The foot of a fork's brake-side leg holds wheel axle, caliper and stanchion. Datum: the leg's axis at axle height.

- Axle: 20 mm, crosswise, 30 mm ahead; gripped, removable. Hub face 22.5 mm toward the wheel.
- Caliper: two M6 screws, 26 mm toward the wheel. Faces 44 mm behind and 7 mm below the datum, and 69.4 mm behind and 62.7 mm above, looking rearward and 20° down.
- Steel stanchion: end 6 mm above the datum. From its end: 33.3 mm nose, 3 mm long; 1 3/8 inch × 24 thread to 13 mm; 35.11 mm land from 14 to 34 mm. Permanent, oil-tight.
- Cartridge foot inside: 26 mm round, flats 19 mm apart, underside 4.5 mm up; must not turn. Its M14 bolt comes from below, head 21.5 mm.
- Guard: three M4 screws in front, 35 mm up, 48° apart. It seats on a 51 mm round, centred 2.5 mm ahead of the leg's axis; seat and screws are turned together about that axis, 16° from straight ahead, away from the wheel.
- Braking: 600 N rearward at the axle, 2,000 N upward on each caliper screw.
- Mud. 4,000 a year.

The upper caliper screw sits far from the leg and takes 2,000 N, so I forge this in 7075-T6. The parting line runs through the leg's axis and steps over to the caliper's web, so both can be drafted. It is then bored, tapped, slit and anodised.

The socket's thread only holds the stanchion down. Above it a 35.15 mm bore fits the land with 0.04 mm of play for the bond, and takes the bending over 20 mm. An O-ring groove round the nose keeps the oil in. A pocket 1.5 mm deep, 19.2 mm across its flats, keys the cartridge foot against its bolt's torque.

The axle boss is slit from below by 2.4 mm, and two M6 screws close it, their heads in spot faces on a flat pad. The caliper posts are 12.5 mm round, on a 10 mm web with a slot through it. The guard's threads are blind and stop short of the stanchion's bore.

The model, in CadQuery:

```python
"""Brake dropout. The origin is on the leg's axis, 21 mm below axle height; x points away from the wheel, y rearward, z up."""

from math import atan2, degrees, hypot, radians, tan
import cadquery as cq

LEG_X = 77.5
STANCHION_D = 35
DRAFT = 3
EDGE_R = 2
STOCK = 1
CHAMFER = 0.5
PITCH = {3: 0.5, 4: 0.7, 5: 0.8, 6: 1, 10: 1}
AXLE_THREAD = 29
BOSS_THREAD = 12
GUARD_THREAD = 6.5
AXLE_D, HUB_W, AXLE_Y, AXLE_Z, BOSS_R = 20, 110, -30, 21, 16.5  # 20 x 110 through axle
AXLE_FACE, HUB_FACE_R = LEG_X - HUB_W / 2, 28
BODY_D, FOOT_Z, BODY_TOP, TOP_FACE_R = 43, 22.5, 62, 28.5
SOCKET_Z, SOCKET_NOSE, SOCKET_THREAD, NOSE_D = 27, 3, 12, 33.3  # above its thread, 20 mm of close, bonded pilot take the bending
SOCKET_D = 1.375 * 25.4
PILOT_D = 35.15
FLOOR, POCKET_H, POCKET_R, BOLT_RECESS_D = 5, 1.5, 4.8, 27  # a pocket in the floor keys the cartridge's foot
AXLE_SLIT, AXLE_EAR, AXLE_SEAT, AXLE_SEAT_D, AXLE_PAD_W = 2.4, 9, 12, 11, 37  # the screws' heads sit in spot faces on a pad
AXLE_PINCH_XS, AXLE_PINCH_Z = (-10, 10), 6.5
POST_PITCH, POST_D, POST_L, POST_TILT = 74.2, 12.5, 19, 20  # post mount: two M6, 74.2 apart
POST_X, POST_Y, POST_Z, WEB_T, WINDOW_W, WINDOW = -26, 44, 14, 10, 7.938, [(36, 55), (45, 71)]  # the window is a 5/16 inch slot
GUARD_SEAT_R = 25.5
GUARD_Z = 50
GUARD_TURN, GUARD_AHEAD, GUARD_SCREW_Z, GUARD_SCREW_ANGLES = 16, 2.5, 56, (-48, 0, 48)  # the screws' holes are blind
FOOT_D = 26
FOOT_FLATS = 19
BOLT_D = 14
BASE_Z, BOLT_Z = SOCKET_Z - POCKET_H, SOCKET_Z - FLOOR


def turned(outside, inside=(), angle=360):
    """A body turned about Z between two outlines of corners (diameter, height)."""
    inside = inside or [(0, outside[0][1]), (0, outside[-1][1])]
    points = [(d / 2, z) for d, z in [*outside, *inside[::-1]]]
    return cq.Workplane("XZ").polyline(points).close().revolve(angle, (0, 0, 0), (0, 1, 0))


def drilled(d, depth):
    """A drilled hole from the origin down, with its point."""
    return turned([(d, -depth), (d, 0)], [(0, -depth - 0.3 * d), (0, 0)])


def tapped(d, depth):
    core, bottom = d - PITCH[d], -depth - 2 * PITCH[d]
    return turned([(core, bottom), (core, -depth), (d, -depth), (d, 0)], [(0, bottom - 0.3 * core), (0, 0)])


def facing(at, normal):
    """A place on an upright wall, its z pointing outward."""
    return cq.Location(cq.Plane(at, (0, 0, 1), normal))


def turn(angle):
    return cq.Location((0, 0, 0), (0, 0, 1), angle)


def rounded(points, r):
    return cq.Sketch().polygon([*points, points[0]]).vertices().fillet(r).reset()


def outline(plan, inset, x):
    """The outline of a rounded plan (y, z), drawn in by an inset, at x."""
    face = list(plan)[0]
    edges = []
    for e in face.outerWire():
        points = [e.positionAt(t) for t in (0, 0.5, 1)]
        inward = [cq.Vector(0, 0, 1).cross(e.tangentAt(t)) for t in (0, 0.5, 1)]
        probe = points[1] + inward[1] * 0.01
        if cq.Vertex.makeVertex(*probe.toTuple()).distance(face) > 0.005:
            points, inward = points[::-1], [n * -1 for n in inward[::-1]]
        moved = [p + n * inset for p, n in zip(points, inward)]
        start, middle, end = [cq.Vector(x, p.x, p.y) for p in moved]
        if e.geomType() == "LINE":
            edges.append(cq.Edge.makeLine(start, end))
        else:
            edges.append(cq.Edge.makeThreePointArc(start, middle, end))
    return cq.Wire.assembleEdges(edges)


def drafted(plan, t, r, x=0, side=None):
    """A plan (y, z) drawn to both sides of its parting with draft, trimmed to a side view, its rims rounded."""
    inset = t * tan(radians(DRAFT))
    sections = [outline(plan, inset, -t), outline(plan, 0, 0), outline(plan, inset, t)]
    p = cq.Workplane(obj=cq.Solid.makeLoft(sections, True))
    if side:
        p = p.intersect(cq.Workplane(origin=(0, 0, -100)).placeSketch(side).extrude(200))
    walls = p.faces().filter(lambda f: abs(f.normalAt().x) < 0.1).vals()
    edges = [e for f in walls for e in f.Edges()]
    rims = [e for e in edges if sum(e.isSame(other) for other in edges) == 1]
    return p.newObject(rims).fillet(r).translate((x, 0, 0))


def lug(d, z0, z1, r=2.5, cone=0.5):
    """A round body that lies in the parting, its ends coned for draft."""
    return turned([(d, z0), (d, z1)], [(0, z0 - cone), (0, z1 + cone)]).edges("%CIRCLE").fillet(r)


POSTS = [
    cq.Location((POST_X, POST_Y, POST_Z), (1, 0, 0), -90 - POST_TILT) * cq.Location((0, -k * POST_PITCH, 0))
    for k in (0, 1)
]
AXLE_SCREWS = [facing((x, AXLE_Y - AXLE_SEAT, AXLE_PINCH_Z), (0, -1, 0)) for x in AXLE_PINCH_XS]
SOCKET = [
    (STANCHION_D - 1.1, SOCKET_Z),
    (STANCHION_D - 1.1, SOCKET_Z + SOCKET_NOSE),
    (SOCKET_D, SOCKET_Z + SOCKET_NOSE),
    (SOCKET_D, SOCKET_Z + SOCKET_THREAD),
    (PILOT_D, SOCKET_Z + SOCKET_THREAD),
    (PILOT_D, BODY_TOP - CHAMFER),
    (PILOT_D + 2 * CHAMFER, BODY_TOP),
]
SOCKET_GROOVE = NOSE_D + 2.4, NOSE_D, SOCKET_Z + 0.3, SOCKET_Z + 2.3  # its O-ring seals on the stanchion's nose
POCKET, BOLT_HOLE_D = (FOOT_D + 0.4, FOOT_FLATS + 0.2), BOLT_D + 2.4  # the foot bolt's O-ring seals in its hole
PARTING = [(0, -30), (0, 0), (POST_X, 24), (POST_X, 40)]  # corners (x, y) of the parting line, which steps over to the brake web
GUARD_PLACE = turn(GUARD_TURN) * cq.Location((0, -GUARD_AHEAD, 0))
GUARD_SCREWS = [
    GUARD_PLACE * turn(a - 90) * facing((GUARD_SEAT_R, 0, GUARD_SCREW_Z), (1, 0, 0)) for a in GUARD_SCREW_ANGLES
]


def buttress():
    """Carries the brake web."""
    # Top and bottom fall away from the stepped parting
    low, high, slope = FOOT_Z - 3.7, BODY_TOP + 3.5, 60 * tan(radians(DRAFT))
    lozenge = [(0, low), (60, low + slope), (60, high - slope), (0, high), (-60, high - slope), (-60, low + slope)]
    face = POST_X - WEB_T / 2 - 0.5
    envelope = cq.Solid.makeLoft(
        [cq.Wire.makePolygon([cq.Vector(x + u, y, z) for u, z in lozenge], close=True) for x, y in PARTING], True
    )
    return (
        cq.Workplane(origin=(0, 0, low - 0.2))
        .placeSketch(rounded([(0, -6), (12, 17), (face, 33), (face, 11), (-18, -3)], 3.5))
        .extrude(50)
        .faces("<Z").edges().fillet(3)
        .intersect(cq.Workplane(obj=envelope))
    )


def dropout_forging():
    corners = [
        (AXLE_Y - AXLE_EAR, 0),
        (AXLE_Y + 12, 0),
        (AXLE_Y + 18, FOOT_Z + 3),
        (-4, FOOT_Z + 3),
        (-4, 42),
        (AXLE_Y, AXLE_Z + BOSS_R - 2),
        (AXLE_Y - AXLE_EAR, AXLE_Z),
    ]
    # Only the front of the round boss stands out of the clamp
    clamp = (
        cq.Sketch()
        .push([(AXLE_Y, AXLE_Z)]).circle(BOSS_R).reset()
        .push([(AXLE_Y + 30, AXLE_Z)]).rect(40, 40, mode="s").reset()
        .polygon([*corners, corners[0]])
        .clean()
        .vertices().fillet(4).reset()
    )
    left, right = AXLE_FACE + STOCK, AXLE_FACE
    waist = rounded([(-left, -60), (-left, -16), (-17, 0), (17, 0), (right, -16), (right, -60)], 6)
    front = AXLE_Y - AXLE_SEAT - 1.5
    pad = rounded([(front, 0.2), (AXLE_Y + 4, 0.2), (AXLE_Y + 4, AXLE_Z + 3), (front, AXLE_Z + 3)], 3.5)
    guard_band = turned(
        [(37, GUARD_Z - 6), (2 * GUARD_SEAT_R, GUARD_Z), (2 * GUARD_SEAT_R, BODY_TOP + 4)],
        [(32, GUARD_Z - 6), (32, BODY_TOP + 4)],
        124,
    )

    body = lug(BODY_D, FOOT_Z, BODY_TOP + 8, 3, 3.5)
    foot = drafted(clamp, 25, EDGE_R, side=waist)

    def where_they_meet(edge):
        middle = cq.Vertex.makeVertex(*edge.positionAt(0.5).toTuple())
        return all(middle.distance(s.val()) < 0.01 for s in (body, foot))

    p = body.union(foot).edges().filter(where_they_meet).fillet(3)
    p = p.union(drafted(pad, AXLE_PAD_W / 2, EDGE_R))
    p = p.union(guard_band.val().moved(GUARD_PLACE * turn(-152)))

    # the top falls away from the parting
    ridge, slope = BODY_TOP + 2.5, 60 * tan(radians(DRAFT))
    p = p.cut(
        cq.Workplane("XZ", origin=(0, 60, 0))
        .polyline([(0, ridge), (60, ridge - slope), (60, 100), (-60, 100), (-60, ridge - slope)])
        .close()
        .extrude(120)
    )

    p = p.union(buttress())
    web = rounded([(25, 24), (32, 14), (39, 17), (35, 32), (63, 83), (53, 91), (25, 59)], 3)
    p = p.union(drafted(web, WEB_T / 2, 1.5, POST_X))
    for place in POSTS:
        p = p.union(lug(POST_D, -POST_L, STOCK, 2).val().moved(place))
    return p


def cut_at(part, tool, places):
    for place in places:
        part = part.cut(tool.val().moved(place))
    return part


p = dropout_forging()
p = p.cut(cq.Workplane(origin=(0, 0, BODY_TOP)).circle(TOP_FACE_R).extrude(10))

# Socket, with its groove
p = p.cut(turned(SOCKET))
outer, inner, z0, z1 = SOCKET_GROOVE
p = p.cut(turned([(outer, z0), (outer, z1)], [(inner, z0), (inner, z1)]))

# Pocket and foot bolt
p = p.cut(cq.Workplane(origin=(0, 0, BASE_Z)).rect(*POCKET).extrude(POCKET_H).edges("|Z").fillet(POCKET_R))
p = p.cut(
    turned(
        [
            (BOLT_RECESS_D, 0),
            (BOLT_RECESS_D, BOLT_Z),
            (BOLT_HOLE_D + 2 * CHAMFER, BOLT_Z),
            (BOLT_HOLE_D, BOLT_Z + CHAMFER),
            (BOLT_HOLE_D, BASE_Z),
        ]
    )
)

# Axle, its slit and its pinch screws
hub_face = cq.Workplane("YZ", origin=(-AXLE_FACE, AXLE_Y, AXLE_Z))
p = p.cut(hub_face.circle(HUB_FACE_R).extrude(-5))
p = p.cut(hub_face.circle(AXLE_D / 2).extrude(50))
p = p.cut(cq.Workplane().box(60, AXLE_SLIT, AXLE_Z, centered=(True, True, False)).translate((0, AXLE_Y, -1)))
p = cut_at(p, cq.Workplane().circle(AXLE_SEAT_D / 2).extrude(6), AXLE_SCREWS)
p = cut_at(p, drilled(6.6, AXLE_SEAT - AXLE_SLIT / 2), AXLE_SCREWS)
p = cut_at(p, tapped(6, AXLE_THREAD), AXLE_SCREWS)

# Guard screws
p = cut_at(p, tapped(4, GUARD_THREAD), GUARD_SCREWS)

# Brake posts and the window in their web
p = cut_at(p, cq.Workplane().circle(POST_D / 2 + 1).extrude(5), POSTS)
p = cut_at(p, tapped(6, BOSS_THREAD), POSTS)
(y0, z0), (y1, z1) = WINDOW
p = p.cut(
    cq.Workplane("YZ", origin=(POST_X - WEB_T, 0, 0))
    .pushPoints([((y0 + y1) / 2, (z0 + z1) / 2)])
    .slot2D(hypot(y1 - y0, z1 - z0) + WINDOW_W, WINDOW_W, degrees(atan2(z1 - z0, y1 - y0)))
    .extrude(2 * WEB_T)
)

result = p
```
